Datum: mounting face z = 0, barrel toward +z, all on the rod's axis.
- Closes the rod end of an air cylinder, guides and seals the 12 mm rod, feeds air and meters it near the stroke's end.
- Barrel: 32 mm bore from z 30.5, the first 1.5 mm a wider lead-in; O-ring 29.5 x 1.5. The piston's rubber stop (14 to 30 mm across, notched) lands at z 35.1.
- Four M6 screws on a 32.5 mm square; heads 10 x 22 mm, tops at z 0.5.
- Machine: pilot 30 d11, 4 mm long.
- Bush 12 x 15 x 12; rod seal 12 x 22 x 10.7 with a snap bead.
- A 16 mm plunger reaches z 9.1 through a floating seal, 16 x 22 x 5.2.
- G1/8 port and M6 x 0.5 needle on one face; needle seat 2 mm, retaining ring 8 x 1.5 mm.
- 10 bar, 804 N; about 15 bar trapped.
- 2,000 yearly.

At 2,000 a year casting dies don't pay, so I saw the cap from a 47 mm square 6061-T6 extrusion, turn it from both sides, drill and anodise it. The pilot, 29.9 mm, and an 18 mm nose leave room for the rod seal's 13 mm deep housing; 1.75 mm of wall stays outside its snap groove. The bush goes in from the barrel side, against a shoulder.

An 18 mm cavity clears the plunger by 1 mm all round. The metering duct, 1.5 mm, runs at 12.75 mm radius, between the floating seal's groove (1.0 mm of wall) and the barrel O-ring's groove (1.3 mm). It opens into a ring channel in the end face, so the rubber stop's notches find it at any angle.

Port and needle sit at z 16 and 24.5. Their mouths need 12.95 mm between centres, so they are also 12 mm apart sideways. The needle's mouth is staked over its ring.

The model, in CadQuery:

```python
"""Front cap."""

from math import hypot, radians, tan
import cadquery as cq

BORE = 32
OVERTRAVEL = 0.8  # the stroke's tolerance is +2/-0 (ISO 15552), so the stops stand this much further apart
BOLT_SQUARE = 32.5  # ISO 15552 TG
EDGE = 0.5  # usual chamfer
SMALL_EDGE = 0.3
LEAD_ANGLE = 20  # of the lead-ins on spigot and seal housing
LEAD_SLOPE = tan(radians(LEAD_ANGLE))
PROFILE_R = 0.5  # corners of the extrusion
DRILL_POINT = 140
CAP_SIZE = 47
CAP_LENGTH = 30.5
CAP_REBATE = 3
FIELD_WIDTH, FIELD_DEPTH, FIELD_RAMP = 23, 0.5, 1.5  # sunk middle of each face
FIELD_Y = CAP_SIZE / 2 - FIELD_DEPTH
PILOT_D, PILOT_LENGTH = 30 - 0.1, 4  # ISO 15552 B = 30 d11, VA and VD
NOSE_D, NOSE_LENGTH = 27.5, 18
SPIGOT_D, SPIGOT_LENGTH, SPIGOT_LEAD = BORE - 0.1, 5 - OVERTRAVEL / 2, 0.3
SPIGOT_Z = CAP_LENGTH + SPIGOT_LENGTH
GLAND_DEPTH = 1.2
GLAND_WIDTH = 2
BARREL_GLAND_D, BARREL_GLAND_Z = BORE - 2 * GLAND_DEPTH, CAP_LENGTH + 1.5
CAVITY_D, CAVITY_MOUTH_D, CAVITY_Z = 18, 19, 8
CAVITY_DEPTH = SPIGOT_Z - CAVITY_Z
CUSHION_GROOVE_D, CUSHION_GROOVE_WIDTH, CUSHION_GROOVE_WALL = 22, 5.2, 1.5  # for a PP cushion seal
CUSHION_GROOVE_Z = SPIGOT_Z - CUSHION_GROOVE_WALL - CUSHION_GROOVE_WIDTH
SCREW_HOLE_D, SCREW_SINK_D, SCREW_SINK_DEPTH = 6.6, 10.6, 22.5
BUSH_D = 15
BUSH_LENGTH = 12
BUSH_Z = CAVITY_Z - BUSH_LENGTH
ROD_HOLE_D = 13
HOUSING_D, HOUSING_DEPTH, HOUSING_LEAD = 22, 13, 1.5  # housing of an EU rod seal
BEAD_GROOVE_D, BEAD_R, BEAD_DEPTH = 24, 1.1, 3.5  # its retaining groove
PORT_X, PORT_Z = -4.5, 16
PORT_D = 9.73
PORT_CORE_D = 8.8
PORT_THREAD_DEPTH, PORT_CORE_DEPTH = 8, 9.5  # below the spot face
SPOT_D, SPOT_DEPTH = 16.5, 1
SPOT_Y = FIELD_Y - SPOT_DEPTH
FEED_D, FEED_END_Y = 6, 2.5  # from the port to the cavity
NEEDLE_X, NEEDLE_Z = 7.5, 24.5
MOUTH_D = 9.4
RETAINER_D = 8
RETAINER_HEIGHT = 1.5
RETAINER_Y = 20.2
STAKE_LIP = 0.3  # a ring punch turns the valve's mouth in over the retainer
NEEDLE_THREAD, NEEDLE_PITCH = 6, 0.5
VALVE_BORE, VALVE_LEAD_ANGLE = 5, 30
VALVE_LEAD = (NEEDLE_THREAD - NEEDLE_PITCH - VALVE_BORE) / 2 / tan(radians(VALVE_LEAD_ANGLE))
SEAT_D, SEAT_Y = 2, 8.7
DUCT_D, DUCT_X, DUCT_Y = 1.5, 8.5, SEAT_Y + 0.8
CHANNEL_R, CHANNEL_WIDTH, CHANNEL_DEPTH = hypot(DUCT_X, DUCT_Y), 2, 0.8  # ring in the spigot's face
NEEDLE_TRAVEL = 1.5
NEEDLE_SHOULDER = RETAINER_Y - NEEDLE_TRAVEL - SEAT_Y
NEEDLE_THREAD_Z = NEEDLE_SHOULDER - 3.2  # five full turns stay engaged at every setting
TAP_LEAD, CHIP_ROOM = 2 * NEEDLE_PITCH, 0.8  # the bottoming tap's lead lies wholly below the seated needle's thread
VALVE_THREAD_Y = SEAT_Y + NEEDLE_THREAD_Z - TAP_LEAD
VALVE_CORE_Y = VALVE_THREAD_Y - CHIP_ROOM
CORNERS = [(u * BOLT_SQUARE / 2, v * BOLT_SQUARE / 2) for u, v in ((1, 1), (-1, 1), (-1, -1), (1, -1))]


def point_of(d):
    """Height of a drill's point."""
    return d / 2 / tan(radians(DRILL_POINT / 2))


def half_section(*points, plane="XZ", origin=(0, 0, 0)):
    """Outline for a revolve, from (diameter, height) points."""
    return cq.Workplane(plane, origin=origin).polyline([(d / 2, h) for d, h in points]).close()


def four_faces(half_face):
    """A square outline from the points between the middle of its top face and the corner's rebate."""
    face = [(-x, y) for x, y in reversed(half_face[:-1])] + half_face
    outline = []
    for _ in range(4):
        outline += face
        face = [(y, -x) for x, y in face]
    return outline[::-1]


def cap_extrusion():
    half, land = CAP_SIZE / 2, CAP_SIZE / 2 - CAP_REBATE
    return (
        cq.Workplane("XY")
        .polyline(four_faces([(FIELD_WIDTH / 2, FIELD_Y), (FIELD_WIDTH / 2 + FIELD_RAMP, half), (land, half), (land, land)]))
        .close()
        .extrude(CAP_LENGTH)
        .edges("|Z")
        .filter(lambda e: min(abs(e.Center().x), abs(e.Center().y)) > land - PROFILE_R)
        .fillet(PROFILE_R)
    )


def cap_block(staked):
    """The cap without its nose and the rod's bores. The mounting face is z = 0, the barrel lies toward +z and the port faces +y."""
    # Spigot with its O-ring groove
    spigot = half_section(
        (0, CAP_LENGTH), (SPIGOT_D, CAP_LENGTH), (SPIGOT_D, BARREL_GLAND_Z), (BARREL_GLAND_D, BARREL_GLAND_Z),
        (BARREL_GLAND_D, BARREL_GLAND_Z + GLAND_WIDTH), (SPIGOT_D, BARREL_GLAND_Z + GLAND_WIDTH), (SPIGOT_D, SPIGOT_Z - SPIGOT_LEAD),
        (SPIGOT_D - 2 * SPIGOT_LEAD * LEAD_SLOPE, SPIGOT_Z), (0, SPIGOT_Z)).revolve(360, (0, 0, 0), (0, 1, 0))
    # Locating pilot
    pilot = cq.Workplane("XY").circle(PILOT_D / 2).extrude(-PILOT_LENGTH).faces("<Z").chamfer(EDGE)
    cap = cap_extrusion().union(spigot).union(pilot)
    # Cushion cavity and the groove for its seal, whose inner wall is the seal's seat
    cushion_groove = (
        cq.Workplane("XY", origin=(0, 0, CUSHION_GROOVE_Z)).circle(CUSHION_GROOVE_D / 2).extrude(CUSHION_GROOVE_WIDTH)
    )
    cap = (
        cap.faces(">Z").workplane(origin=(0, 0, 0))
        .hole(CAVITY_D, CAVITY_DEPTH)
        .faces(">Z").workplane(origin=(0, 0, 0))
        .cskHole(CAVITY_MOUTH_D, CAVITY_MOUTH_D + 2 * SMALL_EDGE, 90, CUSHION_GROOVE_WALL)
        .cut(cushion_groove)
    )
    # Sunk holes for the sleeve screws
    cap = (
        cap.copyWorkplane(cq.Workplane("YX"))
        .pushPoints(CORNERS)
        .hole(SCREW_HOLE_D)
        .pushPoints(CORNERS)
        .cskHole(SCREW_SINK_D, SCREW_SINK_D + SMALL_EDGE, 90, SCREW_SINK_DEPTH)
    )
    # Port: spot face, thread, core and feed hole
    thread_y, core_y = SPOT_Y - PORT_THREAD_DEPTH, SPOT_Y - PORT_CORE_DEPTH
    port = half_section(
        (0, CAP_SIZE), (SPOT_D, CAP_SIZE), (SPOT_D, SPOT_Y), (PORT_D + 2 * SMALL_EDGE, SPOT_Y), (PORT_D, SPOT_Y - SMALL_EDGE),
        (PORT_D, thread_y), (PORT_CORE_D, thread_y), (PORT_CORE_D, core_y), (FEED_D, core_y - point_of(PORT_CORE_D - FEED_D)),
        (FEED_D, FEED_END_Y), (0, FEED_END_Y), plane="XY", origin=(PORT_X, 0, PORT_Z))
    cap = cap.cut(port.revolve(360, (0, 0, 0), (0, 1, 0)))
    # Cushion valve: mouth, retainer's seat, thread, sealing bore and seat
    core, lip_d = NEEDLE_THREAD - NEEDLE_PITCH, RETAINER_D - 2 * STAKE_LIP
    if staked:
        mouth = [(MOUTH_D + 2 * FIELD_DEPTH, CAP_SIZE / 2), (lip_d, FIELD_Y - (MOUTH_D - lip_d) / 2), (lip_d, RETAINER_Y + RETAINER_HEIGHT),
                 (RETAINER_D, RETAINER_Y + RETAINER_HEIGHT)]
    else:
        mouth = [(RETAINER_D + 2 * (EDGE + FIELD_DEPTH), CAP_SIZE / 2), (RETAINER_D, FIELD_Y - EDGE)]
    valve = half_section(
        (0, CAP_SIZE / 2), *mouth, (RETAINER_D, RETAINER_Y),
        (NEEDLE_THREAD, RETAINER_Y), (NEEDLE_THREAD, VALVE_THREAD_Y), (core, VALVE_THREAD_Y), (core, VALVE_CORE_Y),
        (VALVE_BORE, VALVE_CORE_Y - VALVE_LEAD), (VALVE_BORE, SEAT_Y), (SEAT_D, SEAT_Y), (SEAT_D, FEED_END_Y),
        (0, FEED_END_Y), plane="XY", origin=(NEEDLE_X, 0, NEEDLE_Z))
    cap = cap.cut(valve.revolve(360, (0, 0, 0), (0, 1, 0)))
    # Duct from the spigot's face to the valve
    cap = (
        cap.faces(">Z").workplane(origin=(0, 0, 0))
        .pushPoints([(DUCT_X, DUCT_Y)])
        .hole(DUCT_D, SPIGOT_Z - NEEDLE_Z)
    )
    # Ring channel: it joins the duct to the bumper's notches, however the rod is turned
    return (
        cap.faces(">Z").workplane(origin=(0, 0, 0))
        .circle(CHANNEL_R + CHANNEL_WIDTH / 2)
        .circle(CHANNEL_R - CHANNEL_WIDTH / 2)
        .cutBlind(-CHANNEL_DEPTH)
    )


staked = True  # the needle's mouth after assembly; False gives it as machined, 8 mm wide to let the ring in

nose = cq.Workplane("XY").circle(NOSE_D / 2).extrude(-NOSE_LENGTH).faces("<Z").chamfer(EDGE)
# Seal housing, rod hole and bush seat
tip, floor = -NOSE_LENGTH, HOUSING_DEPTH - NOSE_LENGTH
rod_bores = half_section(
    (0, tip), (HOUSING_D + 2 * HOUSING_LEAD * LEAD_SLOPE, tip), (HOUSING_D, tip + HOUSING_LEAD), (HOUSING_D, floor),
    (ROD_HOLE_D, floor), (ROD_HOLE_D, BUSH_Z), (BUSH_D, BUSH_Z), (BUSH_D, CAVITY_Z - EDGE), (BUSH_D + 2 * EDGE, CAVITY_Z),
    (0, CAVITY_Z)).revolve(360, (0, 0, 0), (0, 1, 0))
bead_groove = cq.Solid.makeTorus(
    BEAD_GROOVE_D / 2 - BEAD_R, BEAD_R, cq.Vector(0, 0, tip + BEAD_DEPTH), cq.Vector(0, 0, 1))

result = cap_block(staked).union(nose).cut(rod_bores).cut(cq.Workplane(obj=bead_groove))
```
